A pool robot's filter canister is lowered over a fixed inlet spigot, and dirty water must not slip out between the two. Please design the seal; it stays on the spigot.

Datum: the spigot's nominal outline, a rectangle of 156 × 24 with 4 mm corners, and its top edge at height 0. Offsets count outward from that outline.
- The spigot's top edge has a groove all round, from offset −0.7 to +1.1, 5 deep, 0.06 narrower on each side at its floor.
- The canister's inlet stack surrounds the spigot. Its inner wall lies at offset 3.25 at height −5 and 3.1 at height +7, and it flares out below.
- The spigot's outer face lies at offset 2.6, chamfered at the top edge. It alone centres the canister's foot, which can stand up to 0.6 off centre in any direction.
- The canister comes down from above and is lifted off after every clean.

Pressure is higher inside the inlet than outside. The water is chlorinated or salt, with sand in it. We need 60,000 a year.

A lip that bends tolerates a canister that never lands quite in the same place; a flat face seal would need it pressed down. EPDM stands chlorine and salt. The ring is pressed in a rubber mould, because it is endless and has tight corners: an extruded strip could have the same section, but it would need a joint, and in the corners its lip, which lies further out than the foot, would be stretched and drawn in from the wall.

The foot is 2.05 mm thick in a groove of 1.8, so it is squeezed by about an eighth and holds without glue. Its lower edge is narrowed to find the groove.

Above the spigot the lip leans outward for 7 mm and thins to 1 mm at the tip. Free, the tip stands at offset 3.9, where the stack's wall is at 3.1. With the canister centred it therefore bends in by about 0.8 mm all round, little enough for the canister to slide on by hand. The lip opens upward, toward the higher pressure, so the water presses it onto the wall. It doesn't need the pressure to reach the wall, even where the canister stands off centre: with the canister 0.6 off, the wall on the far side is at 3.7, and the tip still bends in by about 0.2 mm there. On the near side the wall is at 2.5, and the tip bends in by about 1.4 mm, with nothing behind it to stop it. A free tip at offset 3.45 would slide on more easily, but on the far side it would leave a gap of about 0.25 mm, through which dirty water slips out unless the pressure happens to close it.

The part in build123d (millimetres):

```python
"""Inlet seal. Its foot is pressed into the spigot's groove.

The spigot's top edge, height 0 in the brief, lies here at z = 54; its outline is centred on x = 0, y = -78.
"""

import math
from build123d import *

MOUTH_GAP = 24
MOUTH_Y = -78
DUCT_WIDTH = 156
DUCT_TOP = 54
LIP_GROOVE, LIP_FOOT, LIP_TOP = (-0.7, 1.1), 5, 61  # the groove's two sides, out from the spigot's nominal outline; its depth; the top of the lip
CHIMNEY_PLAY = 3.3


def outline(*corners):
    """A face through corners (u, v), or (u, v, radius) where the corner is rounded."""
    marks = []
    for before, corner, after in zip(corners[-1:] + corners[:-1], corners, corners[1:] + corners[:1]):
        at = Vector(corner[:2])
        if len(corner) == 2:
            marks.append([at])
            continue
        a, b = (Vector(before[:2]) - at).normalized(), (Vector(after[:2]) - at).normalized()
        half = math.radians(a.get_angle(b)) / 2
        leg, bulge = corner[2] / math.tan(half), corner[2] / math.sin(half) - corner[2]
        marks.append([at + a * leg, at + (a + b).normalized() * bulge, at + b * leg])
    edges = []
    for mark, following in zip(marks, marks[1:] + marks[:1]):
        if len(mark) == 3:
            edges.append(Edge.make_three_point_arc(*mark))
        edges.append(Edge.make_line(mark[-1], following[0]))
    face = Face(Wire(edges))
    return face if face.normal_at().Z > 0 else -face


def oblong(width, length, radius=0):
    return outline(*((u * width / 2, v * length / 2, radius)[: 3 if radius else 2] for u, v in ((1, -1), (1, 1), (-1, 1), (-1, -1))))


def lofted(*faces, ruled=True):
    return Solid.make_loft([f.outer_wire() for f in faces], ruled)


def duct_face(z, grow=0):
    """The section of the inlet's spigot at that height, grown by so much."""
    return Pos(0, MOUTH_Y, z) * oblong(DUCT_WIDTH + 2 * grow, MOUTH_GAP + 2 * grow, 4 + grow)


def duct_ring(outside, inside):
    """A ring round the spigot, between two faces through rows of (height, growth)."""
    return lofted(*(duct_face(*row) for row in outside)) - lofted(*(duct_face(*row) for row in inside))


(inner, outer), foot, tip = LIP_GROOVE, DUCT_TOP - LIP_FOOT, CHIMNEY_PLAY + 0.6  # the tip touches all round, even with the canister 0.6 off centre
with BuildPart() as seal:
    add(duct_ring([(foot, outer - 0.2), (foot + 0.8, outer + 0.1), (DUCT_TOP, outer + 0.15), (LIP_TOP, tip)],
                  [(foot, inner + 0.2), (foot + 0.8, inner - 0.15), (DUCT_TOP, inner - 0.1), (DUCT_TOP + 1.5, outer - 0.6), (LIP_TOP, tip - 1)]))

result = seal.part
```
